- Bladed wheel of a fan that feeds a HEPA filter: 0.050 m³/s against 210 Pa. It draws air from above and throws it out all round into a flat case, whose walls are 189 mm from the axis.
- Datum: the motor's axis and the upper face of its rotor flange, z = 0.
- Rotor: 92 mm in diameter, standing 33 mm above the flange. The flange has four M4 threads on a 104 mm circle; the screws, with 8 mm heads, come from above.
- It turns at 2,500 rpm, clockwise seen from above.
- Inlet: a fixed throat of 126 mm bore above the wheel.
- A separate cover disc, as wide as the wheel, is joined to the blades for good. Its underside is at z = 34, with grooves 1.4 mm deep that follow the blades.
- Continuous duty on a warm motor, in air of 5 to 40 °C.
- 2,000 a year.

Pressure sets the diameter. At 190 mm the tip runs at 25 m/s, where ½ρu² is 370 Pa; I expect about 240 Pa of it from backward-curved blades, to be tested. In the same proportion a 150 mm wheel would give only 150 Pa.

Back disc and blades are one moulding in PA6-GF30, which stays stiff on a warm rotor. Spinning stresses it little: 1,360 × 25² = 0.85 MPa at the rim. With the cover disc left off, the blades pull straight out of the mould.

The 2.5 mm disc has a 92.2 mm bore that centres it on the rotor, and four 4.5 mm holes. The seven blades start about 61 mm from the axis, clear of the screw heads. They are 31.5 mm high up to the cover disc. Their inlet area, 2π × 62 × 31.5 = 12,300 mm², about equals the throat's, so the air need not speed up there.

Blades are 2.4 mm thick at the root with 0.6° draft. They run 0.6 mm into the grooves, and tapered tongues 0.8 mm high on top centre the cover disc for ultrasonic welding.

The part in CadQuery (millimetres):

```python
"""Fan wheel."""

import math

import cadquery as cq

ROTOR_D = 92
HUB_PCD = 104
WHEEL_R = 95
BACK_T = 2.5
GROOVE = 0.6
BLADES = 7
BLADE_H = 31.5
BLADE_T = 2.4
BLADE_DRAFT = 0.6
TONGUE_H = 0.8
TONGUE_TAPER = 25
BLADE_LINE = ((62, 0), (76, 19), (92.5, 36))  # radius and angle: curved backward for a clockwise wheel
M4_CLEAR = 4.5


def blade():
    start, mid, end = (
        cq.Vector(r * math.cos(math.radians(angle)), r * math.sin(math.radians(angle)), 0)
        for r, angle in BLADE_LINE
    )
    line = cq.Edge.makeThreePointArc(start, mid, end)
    centre = line.arcCenter()
    radius = line.radius()
    sweep_angle = math.degrees(line.Length() / radius)

    # half of the blade's cross-section, from its middle outward
    root = BLADE_T / 2
    shoulder_z = BLADE_H + GROOVE
    shoulder = root - shoulder_z * math.tan(math.radians(BLADE_DRAFT))
    tip_z = shoulder_z + TONGUE_H
    tip = shoulder - TONGUE_H * math.tan(math.radians(TONGUE_TAPER))  # tongues that centre the shroud for its weld
    outer = [(root, 0), (shoulder, shoulder_z), (tip, tip_z)]
    inner = [(-x, z) for x, z in outer]

    def across(point):
        outward = (point - centre).normalized()
        return cq.Workplane(
            cq.Plane(
                origin=(point.x, point.y, BACK_T),
                xDir=outward,
                normal=outward.cross(cq.Vector(0, 0, 1)),
            )
        )

    body = (
        across(start)
        .polyline(outer + inner[::-1])
        .close()
        .revolve(sweep_angle, (-radius, 0, 0), (-radius, 1, 0))
    )
    start_round = (
        across(start)
        .polyline([(0, 0)] + inner + [(0, tip_z)])
        .close()
        .revolve(180, (0, 0, 0), (0, 1, 0))
    )
    end_round = (
        across(end)
        .polyline([(0, 0)] + outer + [(0, tip_z)])
        .close()
        .revolve(180, (0, 0, 0), (0, 1, 0))
    )
    return body.union(start_round).union(end_round)


wheel = (
    cq.Workplane("XY")
    .circle(WHEEL_R)
    .circle(ROTOR_D / 2 + 0.1)
    .extrude(BACK_T)
    .polarArray(HUB_PCD / 2, 0, 360, 4)
    .circle(M4_CLEAR / 2)
    .cutThruAll()
)

first_blade = blade()
for i in range(BLADES):
    wheel = wheel.union(first_blade.rotate((0, 0, 0), (0, 0, 1), i * 360 / BLADES))

# blade roots
wheel = wheel.edges().filter(
    lambda e: abs(e.Center().z - BACK_T) < 1e-3
    and math.hypot(e.Center().x, e.Center().y) > HUB_PCD / 2 + M4_CLEAR
).fillet(0.6)

result = wheel
```
